Two lengths of steel channel meet end to end with a 1 mm gap, one on each of two machine frames, and a sliding shoe must cross the joint without a step. Design the piece that brings their floors level, 100 a year. Each channel is 80 mm wide outside, with a 4 mm floor. The frames are made apart and joined once, so one channel must be able to come off again. A chain runs above the channel, its near face 5.5 mm to one side of the channel's middle line. A bracket crosses overhead from 60 to 72 mm before the joint, on the removable side. Braking a 630 kg pallet at 1 m/s² puts about 300 N sideways on the channel walls.

If both floors lie on one flat face, they are level without any adjustment. A piece of 60 x 10 mm S235 flat bar, sawn to 120 mm, gives that face.

It is welded under the fixed channel for 65 mm and reaches 54 mm under the removable one. That channel is held by two M6 countersunk screws, so nothing stands up in the shoe's way. The 10 mm thickness gives the M6 threads more than one and a half diameters, and two such screws hold 300 N by friction alone.

Both holes lie 10 mm off the middle line, on the side away from the chain, where a driver reaches them from above. They are 25 mm apart, both between the overhead bracket and the joint. I spot them through the channel at assembly, so the two frames need not match a drilled pattern.

The model, in FreeCAD:

```python
"""Guide splice.

The origin is the middle of the top edge at the end under the removable channel; the joint lies at x = 54 to 55, the chain toward +y.
SPLICE_X and SPLICE_SCREWS count x along the machine, from a zero 112 before this end.
"""

import FreeCAD as App
import Part
from FreeCAD import Vector

Z = Vector(0, 0, 1)
SPLICE_X = (112, 232)
SPLICE = (60, 10)
SPLICE_SCREWS = [(125, -10), (150, -10)]


def span(ends):
    return ends[1] - ends[0]


# Welded under the fixed channel; the removable one is screwed down on it, so that their floors lie level. Its holes are spotted through the removable channel
w, h = SPLICE
part = Part.makeBox(span(SPLICE_X), w, h, Vector(0, -w / 2, -h))
holes = [Part.makeCylinder(6 / 2, h, Vector(x - SPLICE_X[0], y, 0), -Z) for x, y in SPLICE_SCREWS]
part = part.cut(holes)

result = part
Part.show(result)
```
